This is the central deck of a small quadcopter frame. Arms bolt under it and circuit boards stand on it. Datum: frame centre, x to the tail.

- Arm screws (M3): (±26.8, ±18.5) and (±36, ±10.25). The first four end in threaded inserts with 4.4 mm knurled shanks, pressed in from above.
- Posts (M3): over the second arm screws, and at (-70.5, ±16.2) and (92.5, ±9.8).
- Boards: 30.5 mm square M3 and 20 mm square M2 patterns, centred at x 0 and x 62. The M3 screws at x 0 use the same inserts.
- Two camera supports have feet 5.0 x 3.0 mm, from x -80.5 to -75.5, centred at y ±11.1. They must stand unaided during assembly.
- Load: arms lift with 4,600 N·mm about the middle, shared with a 3 mm plate 6 mm below.
- Cables need tying down under the middle boards.
- 2,000 a year, kept light.

The hole patterns set most of this plate, so I draw a narrow body around them and cut windows where the stress stays low. It is routed from 3 mm phenolic laminate. With the lower plate 9 mm away at mid-thickness, the arms put 4,600 / 9 = 511 N into it. The narrowest section near the middle keeps about 59 mm², which gives 9 MPa.

The insert seats are 4.2 mm, so the 4.4 mm knurl cuts in, and each has a 0.3 mm lead-in on top. The camera slots are 4.96 mm long, 0.04 mm shorter than the feet, so the supports stay upright. They are 3.1 mm wide, with round reliefs in the corners that the cutter cannot make square. Two 9 x 2.4 mm slots under the middle boards take cable ties. The smallest window corners have a 1 mm radius, which a 1.5 mm cutter can follow.

The model, in build123d:

```python
"""Main plate."""

from build123d import *

M3_CLEAR, M2_CLEAR = 3.2, 2.2
LEAD_IN, LEAD_ANGLE = 0.3, 90  # at the mouths of seats and slots
PRESS_SEAT_D = 4.2
MAIN_T = 3
CAMERA_T = 3
NOSE_POST, MID_POST, TAIL_POST = (-70.5, 16.2), (36, 10.25), (92.5, 9.8)
ARM_NUT = (26.8, 18.5)
STACK, MINI_STACK = 30.5, 20  # standard flight controller patterns, M3 and M2
REAR_BAY_X = 62
MAIN_EAR_Y, CLAMP_EAR_Y = 19.2, 20.5
MAIN_WAIST, CLAMP_WAIST = ([(9, 16, 1), (12, ear_y, 1.5), (18.5, ear_y, 2), (30.5, 25, 2)] for ear_y in (MAIN_EAR_Y, CLAMP_EAR_Y))
MAIN_NOSE = [(-83, 0, 0), (-83, 7, 2), (-85.3, 9.5, 2), (-84, 14.5, 7), (-77, 19, 12), (-68.5, 19.6, 2), (-65, 15.8, 1.5), (-41, 16.8, 2)]
MAIN_TAIL = [(39.5, 18.3, 2), (48, 18.3, 3), (53, 12.8, 2), (68.5, 11.8, 2), (76, 18.6, 2), (79.5, 18, 2), (82.5, 14.2, 1.5), (92, 14.2, 3), (96.5, 11.5, 2), (96.7, 7, 1.5), (93, 3, 6), (93, 0, 0)]
MAIN_WINDOWS = [
    [(-79.5, 1.3, 1), (-68.5, 1.3, 1), (-67.5, 10, 1), (-78.5, 4.5, 1)],
    [(-65.5, 1.8, 1), (-54.5, 1.8, 1), (-48.5, 11, 1), (-63.5, 11, 1)],
    [(-51, 1.3, 1), (-35, 3, 1), (-44, 11.5, 1)],
    [(39, 1.5, 1), (54, 1.5, 1), (53, 7, 1), (42.5, 7, 1)],
    [(56.5, 1.5, 1), (67, 1.5, 1), (66, 7, 1), (55.5, 7, 1)],
]
MAIN_TAIL_WINDOW = [(72.5, 0, 1), (77, 6.5, 2), (86.5, 6, 2), (88, 0, 4)]
CENTRE_WINDOW = [(-7.5, 0, 1), (-4, 3.2, 1), (4, 3.2, 1), (7.5, 0, 1)]
STACK_WINDOW = [(6, 4.5, 1), (10, 1.3, 1), (22.5, 3.7, 1), (21, 7.4, 1), (12, 7.4, 2)]
TIE_SLOT_Y, TIE_SLOT_L, TIE_SLOT_W = 6.3, 9, 2.4
CAMERA_GAP = 19.2  # standard 19 mm micro camera
FOOT_TAB = (-80.5, -75.5)
TAB_PLAY = 0.1
FOOT_GRIP = 0.04  # the foot tab is this much longer than its slot, so the camera support stays upright during assembly
RELIEF_R, RELIEF_IN = 0.8, 0.45  # cutter reliefs in the corners of slots


def flip_x(corners):
    return [(-x, y, r) for x, y, r in reversed(corners)]


def flip_y(corners):
    return [(x, -y, r) for x, y, r in reversed(corners)]


def whole(half):
    """A half outline and its mirror image about the x axis."""
    return [c for c in half if c[1] or c[2]] + flip_y([c for c in half if c[1]])


def pair(x, y):
    return [(x, -y), (x, y)]


def four(x, y):
    return pair(-x, y) + pair(x, y)


def square(side, x=0):
    return [(x + a, b) for a, b in four(side / 2, side / 2)]


def profile(corners):
    """The face inside an outline."""
    turn = sum(a[0] * b[1] - a[1] * b[0] for a, b in zip(corners, corners[1:] + corners[:1]))
    corners = corners if turn > 0 else corners[::-1]
    with BuildSketch() as face:
        with BuildLine():
            FilletPolyline([c[:2] for c in corners], radius=[c[2] for c in corners], close=True)
        make_face()
    return face.sketch


def slot_sizes(tabs, end_play):
    """Centre, length and width of the slots for the tabs of both camera plates."""
    return [(centre, end - start + end_play, CAMERA_T + TAB_PLAY) for start, end in tabs for centre in pair((start + end) / 2, (CAMERA_GAP + CAMERA_T) / 2)]


def tab_slots(sizes, thickness):
    """What the slots take out of a plate: each has a relief in every corner and a lead-in at its mouth."""
    with BuildPart() as slots:
        for centre, length, width in sizes:
            with BuildSketch(), Locations(centre):
                Rectangle(length, width)
                with GridLocations(length - 2 * RELIEF_IN, width - 2 * RELIEF_IN, 2, 2):
                    Circle(RELIEF_R)
            extrude(amount=thickness)
            with BuildSketch(Plane.XY.offset(thickness - LEAD_IN)), Locations(centre):
                RectangleRounded(length, width, RELIEF_IN)
            extrude(amount=LEAD_IN, taper=-LEAD_ANGLE / 2)
    return slots.part


def quartered(outlines):
    """Windows that repeat in all four quarters of a plate."""
    with BuildSketch() as windows:
        for window in outlines:
            for corners in (window, flip_x(window), flip_y(window), flip_x(flip_y(window))):
                add(profile(corners))
    return windows.sketch


def centre_windows():
    """A window and two tie slots under the board stack."""
    with BuildSketch() as windows:
        add(profile(whole(CENTRE_WINDOW)))
        with Locations(pair(0, TIE_SLOT_Y)):
            SlotOverall(TIE_SLOT_L, TIE_SLOT_W)
    return windows.sketch


POSTS = pair(*NOSE_POST) + four(*MID_POST) + pair(*TAIL_POST)
PRESS_NUTS = four(*ARM_NUT) + square(STACK)
FOOT_SLOTS = slot_sizes([FOOT_TAB], -FOOT_GRIP)

with BuildPart() as plate:
    with BuildSketch():
        add(profile(whole(MAIN_NOSE + flip_x(MAIN_WAIST) + MAIN_WAIST + MAIN_TAIL)))
        for window in MAIN_WINDOWS:
            add([profile(window), profile(flip_y(window))], mode=Mode.SUBTRACT)
        add(profile(whole(MAIN_TAIL_WINDOW)), mode=Mode.SUBTRACT)
        add([centre_windows(), quartered([STACK_WINDOW])], mode=Mode.SUBTRACT)
    extrude(amount=MAIN_T)
    add(tab_slots(FOOT_SLOTS, MAIN_T), mode=Mode.SUBTRACT)
    with Locations(Plane.XY.offset(MAIN_T)), Locations(PRESS_NUTS):
        CounterSinkHole(PRESS_SEAT_D / 2, PRESS_SEAT_D / 2 + LEAD_IN, counter_sink_angle=LEAD_ANGLE)
    with Locations(POSTS + square(STACK, REAR_BAY_X)):
        Hole(M3_CLEAR / 2)
    with Locations(square(MINI_STACK) + square(MINI_STACK, REAR_BAY_X)):
        Hole(M2_CLEAR / 2)

result = plate.part
```
